Foot of a small robot arm, holding the shoulder's motor and reducer. Datum: shoulder axis, foot plane z = 0, y to the rear.

- Pedestal, 240 x 240 mm, centred at y = 50: M8 threads at x = ±75, y = -7 and 143; 6 mm dowels at (±75, 68). A hand hole below, centred at y = 80, must give access to the inside.
- Reducer and adapter: 107 mm diameter, seated at z = 106, held by eight M5 screws on a 96 mm circle. The 60 mm square motor, 81.5 mm over its corners, hangs down to z = 14.
- The turning link starts at z = 156 and swings 133° either way from the front. Under it hangs a stop post, 22 mm in diameter and 100 mm from the axis, down to z = 138; the body's sides must stop it just past that travel.
- Rear connector plate, 88 x 112 mm, centred at z = 80, M4 screws at 76 x 102 mm; wiring and a battery board need 75 mm behind it.
- Conduit gland M32 x 1.5 on top at y = 132.
- Loads: 87 N m overturning, 98 N m about the axis.
- 30 a year.

A hollow body with a closed top, thick seats and thin walls suits a casting. At 30 a year a sand pattern pays and a die does not. I use A356, with 1.2° draft, walls 5.5 mm thick at the upper front, 7.3 mm at the skirt and sides and about 9 mm at the rear, and 2.5 mm of stock on foot and top.

The body is round in front and boxed behind, and 150 mm high, 6 mm under the link. It is open below, so motor room and wiring share one core and the hand hole reaches both. The link's post lands on the sides at about 134°, 70 mm behind the axis, where solid metal between seat and wiring room backs them; 98 N m presses it on with 98 / 0.07 = 1400 N.

The reducer's seat is 107.15 mm wide and 44 mm deep; the wall round it is 4.9 mm at the top. Below lies an 11 mm ring with the M5 threads. Its 84 mm bore lets the motor pass.

The foot is 172 x 196 mm and 14 mm thick, spot-faced 2 mm at the bolts. Overturning puts about 87 / 0.15 / 2 = 290 N on each of two bolts. The dowels take 98 / 0.15 = 650 N each.

At the rear, a flat recess and a 68 x 92 mm window take the connector plate.

The part in CadQuery (millimetres):

```python
"""Base."""

import math
import cadquery as cq

CLEAR = {3: 3.4, 4: 4.5, 5: 5.5, 6: 6.6, 8: 9.0}  # ISO 273 medium holes
LEAD_IN = 0.5  # chamfer at the mouth of a seat


def circle(d, count, start=0):
    angles = [math.radians(start + 360 * k / count) for k in range(count)]
    return [(d / 2 * math.cos(a), d / 2 * math.sin(a)) for a in angles]


def grid(dx, dy, x=0, y=0):
    """The corners of a rectangle, or the ends of a line."""
    return sorted({(x + i * dx / 2, y + j * dy / 2) for i in (-1, 1) for j in (-1, 1)})


def boss(d, z0, z1, spots=((0, 0),)):
    return cq.Workplane("XY", origin=(0, 0, z0)).pushPoints(spots).circle(d / 2).extrude(z1 - z0)


def lathed(profile):
    """The solid of a profile of (radius, z) about z."""
    return cq.Workplane("XZ").polyline(profile).close().revolve(360, (0, 0, 0), (0, 1, 0))


def seat(d, depth):
    """A flat-bottomed seat with a lead-in."""
    return lathed([(0, 0), (d / 2 + LEAD_IN, 0), (d / 2, -LEAD_IN), (d / 2, -depth), (0, -depth)])


STOCK, DRAFT, SPOT_FACE = 2.5, 1.2, 2  # machining stock, draft and spot faces of the sand castings
J1_GEAR_OD, J1_GEAR_CIRCLE = 107, 96  # strain wave unit size 25
BASE_R, BASE_H, BASE_WALL, BASE_STEP = 63.5, 150, 5.5, 1.8
BASE_REAR, BASE_SEAT, BASE_RING, BASE_BORE = 166, 106, 11, 84
SMILE_Z, SMILE_ANGLE = 46, 48  # the skirt's slanted upper edge
BASE_FOOT, BASE_FOOT_Y, BASE_FOOT_T = (172, 196), 68, 14
BASE_BOLTS, BASE_DOWELS, BASE_DOWEL_HOLE = grid(150, 150, 0, BASE_FOOT_Y), grid(150, 0, 0, BASE_FOOT_Y), 6.05
CONDUIT_Y = 132
CONDUIT_GLAND = 32
PORT_Y = BASE_REAR - 4
PORT_Z = 80
PORT_PLATE = (88, 112)
PORT_WINDOW = (68, 92)
PORT_SCREWS = grid(76, 102)
J1_SEAT = J1_GEAR_OD + 0.15


def dee(r, back, corner, z):
    """A half round about the origin that runs on straight to y = back, with round corners there."""
    return (
        cq.Workplane("XY", origin=(0, 0, z))
        .moveTo(-r, 0)
        .threePointArc((0, -r), (r, 0))
        .lineTo(r, back - corner)
        .tangentArcPoint((-corner, corner))
        .lineTo(-r + corner, back)
        .tangentArcPoint((-corner, -corner))
        .close()
    )


def lean(height):
    return height * math.tan(math.radians(DRAFT))


def drafted(profile, height, round_top=0):
    """A profile raised with draft, and the edge at its top rounded."""
    body = profile.extrude(height, taper=DRAFT)
    if round_top:
        body = body.faces(">Z").edges().fillet(round_top)
    return body


def rounded(w, h, r):
    return cq.Sketch().rect(w, h).vertices().fillet(r)


def oblong(w, h, r, x, y, z):
    return cq.Workplane("XY", origin=(x, y, z)).placeSketch(rounded(w, h, r))


def base_core():
    """The room of the motor, and the taller one of the harness behind it."""
    room = BASE_R - BASE_STEP - BASE_WALL
    motor = drafted(dee(room, BASE_REAR - 9, 10, -STOCK), BASE_SEAT - BASE_RING + STOCK, 4)
    harness = drafted(oblong(2 * room - 1, 84, 10, 0, BASE_REAR - 52, -STOCK), BASE_H - 6 + STOCK, 4)
    return motor.union(harness)


def base_casting():
    """Round in front and boxed behind, open below, with the reducer's seat still closed."""
    tall = BASE_H + 2 * STOCK
    slant = math.radians(SMILE_ANGLE)
    smile = cq.Plane(
        origin=(0, lean(SMILE_Z) - BASE_R, SMILE_Z),
        xDir=(1, 0, 0),
        normal=(0, -math.sin(slant), math.cos(slant)),
    )
    casting = (
        drafted(dee(BASE_R, BASE_REAR, 14, -STOCK), tall)
        .cut(cq.Workplane(smile).rect(800, 800).extrude(400))
        .union(drafted(dee(BASE_R - BASE_STEP, BASE_REAR - 10, 14, -STOCK), tall))
        .union(drafted(oblong(*BASE_FOOT, 12, 0, BASE_FOOT_Y + 1, -STOCK), BASE_FOOT_T + STOCK, 2))
    )
    casting = (
        casting.edges("|Y")
        .filter(lambda e: abs(e.Center().z - BASE_FOOT_T) < 0.1 and abs(e.Center().x) < BASE_R)
        .fillet(2.5)
    )
    r = J1_GEAR_OD / 2 - STOCK
    pocket = lathed([
        (0, BASE_SEAT + STOCK),
        (r - 4, BASE_SEAT + STOCK),
        (r - 1, BASE_SEAT + STOCK + 3),
        (r, tall - STOCK),
        (0, tall - STOCK),
    ])
    return casting.cut(base_core()).cut(pocket)


port = cq.Plane(origin=(0, PORT_Y, PORT_Z), xDir=(1, 0, 0), normal=(0, 1, 0))
base = (
    base_casting()
    .intersect(cq.Workplane("XY").box(200, BASE_REAR + 110, BASE_H, centered=False).translate((-100, -100, 0)))
    .cut(seat(J1_SEAT, BASE_H - BASE_SEAT).translate((0, 0, BASE_H)))
    .cut(boss(BASE_BORE, BASE_SEAT - BASE_RING - 1, BASE_SEAT))
    .cut(boss(5, BASE_SEAT - BASE_RING - 1, BASE_SEAT, circle(J1_GEAR_CIRCLE, 8, 22.5)))
    .cut(boss(CONDUIT_GLAND, BASE_H - 8, BASE_H, [(0, CONDUIT_Y)]))
    .cut(boss(CLEAR[8], 0, BASE_FOOT_T, BASE_BOLTS))
    .cut(boss(16, BASE_FOOT_T - SPOT_FACE, BASE_FOOT_T, BASE_BOLTS))
    .cut(boss(BASE_DOWEL_HOLE, 0, BASE_FOOT_T, BASE_DOWELS))
    .cut(cq.Workplane(port).placeSketch(rounded(PORT_PLATE[0] + 2, PORT_PLATE[1] + 2, 7)).extrude(10))
    .cut(cq.Workplane(port).placeSketch(rounded(*PORT_WINDOW, 7)).extrude(-12))
    .cut(cq.Workplane(port).pushPoints(PORT_SCREWS).circle(2).extrude(-12))
)

result = base
```
